A soft band is needed round the nose of an indoor robot that weighs 60 kg, or 80 kg loaded, to take knocks from shoes and luggage and to back a self-adhesive pressure-sensing strip 30 mm high, centred 46 mm above the floor. Measured forward from the drive axle, it covers a 3 mm steel rail whose outer face lies at 274 mm on the centre line and which stands from 36 to 56 mm above the floor; the flanges that hold the rail rise past its top along its inner face. It meets the rear band at 130 mm. The painted skirts above begin at 66 mm and their surface lies at about 279 mm; between 144 and 120 mm the side skirts slope down to 44 mm. The strip's two 1.5 mm wires run inward on the centre line, 33 mm up. Floors are washed daily, and 1,000 are made a year.

It must be soft, follow a curved rail and stand wet floors, so it is moulded in chloroprene rubber and bonded to the steel, which gives it its stiffness.

The band runs from 28 to 64.6 mm above the floor. That gives the 30 mm strip a full backing and leaves 1.4 mm under the skirts. About 6 mm of rubber lies in front of the rail on the centre line, and about 4 mm round the corners. Above the rail the rubber reaches 2.6 mm inward over its top edge, which sets the height while the bond cures.

A lip rises 4.4 mm further, set 3.4 mm behind the outer surface. It stands behind the 3 mm skirts and closes the view through the gap. Toward the ends the top slopes down under the side skirts.

A notch in the lower rim, up to 35.5 mm, lets the wires pass just under the rail, so the steel needs no hole. The ends lean by 0.6 degrees for release, since the tool opens upward.

CAD program (FreeCAD, mm):

```python
"""Front bumper. The front looks toward -x; the origin lies on the floor under the drive axle."""

import math

import FreeCAD as App
import Part
from FreeCAD import Vector

WALL, SEAM = 3, 1.4  # wall of the covers, and the gap between them
DRAFT = 0.6
BASE_ROWS = [(0, -281, 257, 228), (290, -273, 244, 222)]  # height, front, rear, half width
FRONT_BOW, SIDE_BOW, REAR_BOW, CORNER = 750, 1100, 900, 90  # radii in plan
FAR = 400  # beyond the skin on every side
BUMPER_Z = 28
SKIRT_Z = 66
APRON_Z = 44
APRON_X = 120
RAMP_X = 144
EDGE_Z = 46
EDGE_LEAD_Z = 33
PLATFORM_Z = 100
RAIL_T = 3
RAIL_H = 20
RAIL_SPLIT_X = -130
RAIL_CORNERS = [(-274, 55, 33), (-255, 198, 86), (-85, 220, 33), (85, 220, 33), (233, 202.5, 86), (249, 55, 33)]  # its outer face: x, y, radius
SIDES = (-1, 1)


def tan(degrees):
    return math.tan(math.radians(degrees))


def unit(v):
    return v / v.Length


def outline(corners, inset=0):
    """A face through convex corners (point, radius), with all its sides moved in by inset."""
    points = [point for point, radius in corners]
    runs = []
    for k, (point, radius) in enumerate(corners):
        back, on = unit(points[k - 1] - point), unit(points[(k + 1) % len(points)] - point)
        half = back.getAngle(on) / 2
        middle = unit(back + on)
        at = point + middle * (inset / math.sin(half))
        r = radius - inset
        if r > 0:
            runs.append([at + back * (r / math.tan(half)), at + middle * (r / math.sin(half) - r), at + on * (r / math.tan(half))])
        else:
            runs.append([at])
    edges = []
    for run, after in zip(runs, runs[1:] + runs[:1]):
        if len(run) == 3:
            edges.append(Part.Arc(*run).toShape())
        edges.append(Part.LineSegment(run[-1], after[0]).toShape())
    return Part.Face(Part.Wire(edges))


def across(corners):
    """A side view (x, z) drawn across the robot."""
    points = [Vector(x, -FAR, z) for x, z in corners]
    return Part.Face(Part.makePolygon(points + points[:1])).extrude(Vector(0, 2 * FAR, 0))


def plan(front, rear, half, inset=0):
    """The robot seen from above: four shallow bows and four corners, all tangent."""
    side = Vector(0, half - SIDE_BOW, 0)
    arcs = []
    for end, bow, way in ((front, FRONT_BOW, -1), (rear, REAR_BOW, 1)):
        hub = Vector(end - way * bow, 0, 0)
        a, b, span = bow - CORNER, SIDE_BOW - CORNER, side - hub
        along = (a * a - b * b + span.Length**2) / (2 * span.Length)
        u, off = unit(span), math.sqrt(a * a - along**2)
        centre = min((hub + u * along + Vector(-u.y, u.x, 0) * (s * off) for s in SIDES), key=lambda p: p.Length)
        first, last = unit(centre - hub), unit(centre - side)
        arcs.append([Vector(end - way * inset, 0, 0)] + [centre + d * (CORNER - inset) for d in (first, unit(first + last), last)])
    right = arcs[0] + [Vector(0, half - inset, 0)] + arcs[1][::-1]
    ring = right[1:] + [Vector(p.x, -p.y, 0) for p in right[-2:0:-1]] + right[:2]
    return Part.Wire([Part.Arc(*ring[k:k + 3]).toShape() for k in range(0, 16, 2)])


def base(inset=0):
    return Part.makeLoft([plan(*sizes, inset).translated(Vector(0, 0, z)) for z, *sizes in BASE_ROWS], True, False)


BUMPER_STEP, BUMPER_TOP, BUMPER_SEAT, RAIL_TOP = SKIRT_Z - SEAM, SKIRT_Z + 3, WALL + 0.4, EDGE_Z + RAIL_H / 2


def inside_rail():
    """What the rail encloses, and the opening that the bumper's lip leaves over it."""
    corners = RAIL_CORNERS + [(x, -y, r) for x, y, r in RAIL_CORNERS[::-1]]
    corners = [(Vector(x, y, 0), r) for x, y, r in corners]
    return [outline(corners, inset).extrude(Vector(0, 0, top)) for inset, top in ((0, RAIL_TOP), (RAIL_T - 0.4, PLATFORM_Z))]


def bumper_side():
    """Side view: it runs on under the side skirts."""
    return [
        (-APRON_X - 1, BUMPER_Z),
        (-APRON_X - 1, APRON_Z - SEAM),
        (-RAMP_X - 3, BUMPER_STEP + 0.5),
        (-RAMP_X - 4, BUMPER_TOP + 5),
        (-FAR, BUMPER_TOP + 5),
        (-FAR, BUMPER_Z),
    ]


def edge_notch():
    """In the bumper's lower rim: the lead of its switching edge passes under the rail."""
    (z0, front0, *_), (z1, front1, *_) = BASE_ROWS
    x = front0 + (front1 - front0) * (BUMPER_Z - z0) / (z1 - z0) - 10
    section = outline([
        (Vector(x, -4, BUMPER_Z - 1), 0),
        (Vector(x, 4, BUMPER_Z - 1), 0),
        (Vector(x, 3, EDGE_LEAD_Z + 2.5), 2),
        (Vector(x, -3, EDGE_LEAD_Z + 2.5), 2),
    ])
    return section.extrude(Vector(20, 0, 0))


def bumper_end():
    """Side view of the room up to where the bumper meets the other, with a drafted end."""
    x = RAIL_SPLIT_X - 0.1
    return [
        (x + BUMPER_Z * tan(DRAFT), 0),
        (x - (PLATFORM_Z - BUMPER_Z) * tan(DRAFT), PLATFORM_Z),
        (-FAR, PLATFORM_Z),
        (-FAR, 0),
    ]


layers = []
for inset, top in ((0, BUMPER_STEP), (BUMPER_SEAT, BUMPER_TOP)):
    below = Part.makeBox(2 * FAR, 2 * FAR, FAR + top, Vector(-FAR, -FAR, -FAR))
    layers.append(base(inset).common(below))

part = layers[0].fuse(layers[1]).removeSplitter()
for tool in [*inside_rail(), edge_notch()]:
    part = part.cut(tool)
part = part.common(across(bumper_side()))
part = part.common(across(bumper_end()))

result = part.removeSplitter()
Part.show(result)
```
